- Makes the last closure of a small dust-tight room round an image sensor.
- One side: a circuit board, with the sensor's 10 x 10 mm package at the centre.
- Other side, 1.99 mm away: a flat face made of two flush pieces. The inner one is a frame from 13 x 15 out to 15.4 x 17.4 mm; after a 0.3 mm gap the outer one carries on to 32 mm across. Both must be touched all round, so that the gap between them is closed.
- Keep clear of two 1.6 mm screw ends in that face, at x = ±10.3 mm from the centre (x along the 13 mm side).
- The gap is set by metal stops. Squeeze wanted: 25 to 40%.
- The board must come off again without tearing this part.
- No shedding, and black, as it stands beside the light path.
- 5,000 a year.

The force has to stay low and the closure complete, which suits soft closed-cell foam. At 3 mm thick it is squeezed to 1.99 mm, by 34%, in the middle of the range asked.

The opening is 13 x 15 mm, level with the inner frame's edge. It leaves 1.5 mm beside the sensor's package and 2.5 mm above and below. The webs cover the inner frame, bridge the gap and land on the outer piece. The two short ones are 3 mm wide and land 1.5 mm on it. At that width the long edges, at x = ±9.5 mm, would just touch the screw ends, with nothing left for the foam's bulge under squeeze, or for small errors in cutting and sticking. The two long webs are therefore 2.5 mm wide, for an outside of 18 x 21 mm; this leaves 0.5 mm to the screw ends and still lands 1 mm on the outer piece.

Adhesive is on the board's side only; the other face merely presses, and parts cleanly when the board is lifted. A steel-rule die cuts the frame in one stroke, and webs of 2.5 and 3 mm, about as wide as the foam is thick, are wide enough not to curl or tear as it is peeled from its liner.

CAD program (OpenSCAD, mm):

```openscad
// Gasket.

$fn = 96;

APERTURE = [13, 15];
GASKET_WEB = [2.5, 3];  // long webs, kept clear of the screw ends, and short webs
GASKET_T = 3;
SOFT_R = 1;
opening = APERTURE;
thickness = GASKET_T;
eps = 0.01;

module rounded_rectangle(size, r) {
    offset(r = r)
        square([size[0] - 2 * r, size[1] - 2 * r], center = true);
}

module gasket() {
    difference() {
        linear_extrude(height = thickness)
            rounded_rectangle([opening[0] + 2 * GASKET_WEB[0], opening[1] + 2 * GASKET_WEB[1]],
                              SOFT_R + GASKET_WEB[0]);
        translate([0, 0, -eps])
            linear_extrude(height = thickness + 2 * eps)
                rounded_rectangle(opening, SOFT_R);
    }
}

gasket();
```
